A robot's balancer has pairs of compression springs, one inside the other, round a 25 mm rod. A flat piston plate presses on their upper ends. Something must centre both springs under the plate.

- Outer spring: 92 mm outside, 70 mm inside. It bears on the plate itself.
- Inner spring: 62 mm outside, 47 mm inside, 7.5 mm wire. Its end is to lie 4 mm below the plate, and pushes with up to 2 kN.
- A plastic tube, 68 mm outside and 64 mm inside, stands between the springs from below. At full stroke its top comes within 20 mm of the plate.
- The springs must not rub on the rod or on each other.
- Each robot has four such pairs: 600 a year.

One stepped ring can centre both springs and make the 4 mm offset as well. Its upper disc is 68 mm across and 4 mm thick. It fits inside the outer spring with 1 mm all round, and its underside is the inner spring's seat. Below it a 46 mm spigot, 8 mm long, stands inside the inner spring and guides the first turn of wire.

The whole ring is 12 mm high, so at full stroke it stays 8 mm clear of the plastic tube. The bore of 25.3 mm slides over the rod. The inner spring holds the ring against the plate, and no fastener is needed.

The shape is round throughout, so I turn and bore it from C45 bar. The seat then takes the wire's end without bruising. The edges of both end faces have 0.5 mm chamfers.

The model, in CadQuery:

```python
"""Spring seat."""

import cadquery as cq

PULL_ROD_D = 25
SPRING_TUBE, SPRING_STEP = (68, 2, 370), 4  # diameter, wall and length; and how far the inner spring stands below the outer

seat = (
    cq.Workplane("XY", origin=(0, 0, -SPRING_STEP - 8))
    .circle(46 / 2)
    .extrude(8)
    .faces(">Z")
    .workplane()
    .circle(SPRING_TUBE[0] / 2)
    .extrude(SPRING_STEP)
    .faces(">Z")
    .workplane()
    .hole(PULL_ROD_D + 0.3)
    # the edges at both ends are chamfered
    .faces("<Z or >Z")
    .edges()
    .chamfer(0.5)
)

result = seat
```
